Job: stop people reaching through the side of a pedestal at the belt conveyor that runs through it.

Heights are from the floor. On each side stand two steel legs, 150 mm square, with their middles 620 apart and their outer faces flush. A beam lies on each leg with its underside at 1,140 and runs inward across the conveyor. On one side of the pedestal one of them also runs on outward past its leg, so stay below it. The conveyor's own side plate stands 247 mm further in and covers 570 to 900. Trays ride on the belt from 850 up to 1,000. A fence 2,000 high, with light curtains at its gates, stands round the whole cell.

Someone will lean on it: take 300 N in the middle. It never has to come off. Indoors, dry. 200 a year.

Since it never comes off, a plain sheet welded to the legs does the job: S235, 3 mm, laser-cut and coated with the frame.

It is 620 wide, from the middle of one leg to the middle of the other. So it laps 75 mm onto each outer face, and the welder needs no exact fit between the legs. It is 500 high and is set from 630 to 1,130. The top stays 10 under the beam that runs outward. The bottom reaches 270 below the conveyor plate's upper edge, so from below there is no straight way over that edge to the belt's upper run. The trays rise 100 above that edge, and a hand that slants up under the sheet and over the edge still meets a tray that stands near the plate. The belt's lower run comes back 154 above the plate's lower edge, and a hand can reach up to it from under the plate. In both these ways, and over the top, an arm can still reach in, which only the fence round the cell prevents.

The free span is 470. With 300 N in the middle the bending stress is 300 x 470 / 4 / (500 x 3² / 6) = 47 MPa, and the sheet gives about 3 mm, far from anything behind it. The corners are rounded to 10, so that no sharp point stands out at hip height.

The model, in FreeCAD:

```python
"""Guard. Closes the pedestal's side, beside the conveyor. Drawn flat about its middle, which is set 880 above the floor; y is its height, z its thickness."""

import FreeCAD as App
import Part
from FreeCAD import Vector

FOOT_HEIGHT = 1290                      # the seat on top of the pedestal, above the floor
SPINE_X = -450
LEG_X = (SPINE_X, 170)
TOP_BEAM = 120
TOP_PLATE = (660, 30)
GUARD_LOW = 630
LEG_TOP = FOOT_HEIGHT - TOP_PLATE[1] - TOP_BEAM
BED = 3

width = LEG_X[1] - LEG_X[0]
height = LEG_TOP - GUARD_LOW - 10

guard = Part.makeBox(width, height, BED, Vector(-width / 2, -height / 2, 0))
corners = [e for e in guard.Edges if e.BoundBox.ZLength > BED / 2]
guard = guard.makeFillet(10, corners)

result = guard
Part.show(result)
```
